Wires for a robot's wrist pass through a hollow drive shaft that spins at up to 2,500 rpm, and something has to stand still between the two. Measured from the stop in a fixed holder at the rear, the shaft's 21 mm bore runs from 9 to 246 mm. A second holder, which turns slowly with the forearm, takes the part's front end from 318 mm on and has its own stop at 331 mm. Both holders are plastic and will be bored to suit; the rear one grips 8 mm of length. The plugs that are drawn through measure up to 14.6 mm across, and the bundle rubs on the inside as the forearm rolls 175° each way. It's a dry space, and 400 are wanted a year.

Between a 14.6 mm plug and a 21 mm spinning bore there is room for a thin tube and little else. Stock ¾ inch stainless tube, 19.05 mm outside with a 1 mm wall, leaves a 17.05 mm bore for the plugs and almost 1 mm of air all round to the shaft.

Is it stiff enough over the 310 mm between its holders? Its second moment is 2,300 mm⁴, so a side force at mid-length would have to reach about 48 × 195,000 × 2,300 × 0.97/310³ = 700 N before the tube touched the shaft. Loose wires come nowhere near that.

I saw it to 330 mm, which leaves 1 mm of end play before the front stop. It comes ground outside, so it can be pressed into the rear holder and run in the front one without turning. The inside and the cut ends are polished, because the wires slide over them. 304 needs no coating that could wear off.

The part in CadQuery (millimetres):

```python
"""Roll sleeve."""

import cadquery as cq

SLEEVE_WALL = 1
ELBOW_BACK = -88
GUIDE_POST_L = 30
ROOT_Z = 209
ROLL_SLEEVE_D = 19.05
ROLL_GUIDE_SEAT = 8
ROLL_SLEEVE_Z, ROLL_SLEEVE_END = ELBOW_BACK - GUIDE_POST_L - ROLL_GUIDE_SEAT, ROOT_Z - 5
ROLL_SLEEVE_L = ROLL_SLEEVE_END - ROLL_SLEEVE_Z
d = ROLL_SLEEVE_D
length = ROLL_SLEEVE_L
thickness = SLEEVE_WALL

result = (
    cq.Workplane("XY")
    .circle(d / 2)
    .circle(d / 2 - thickness)
    .extrude(length)
)
```
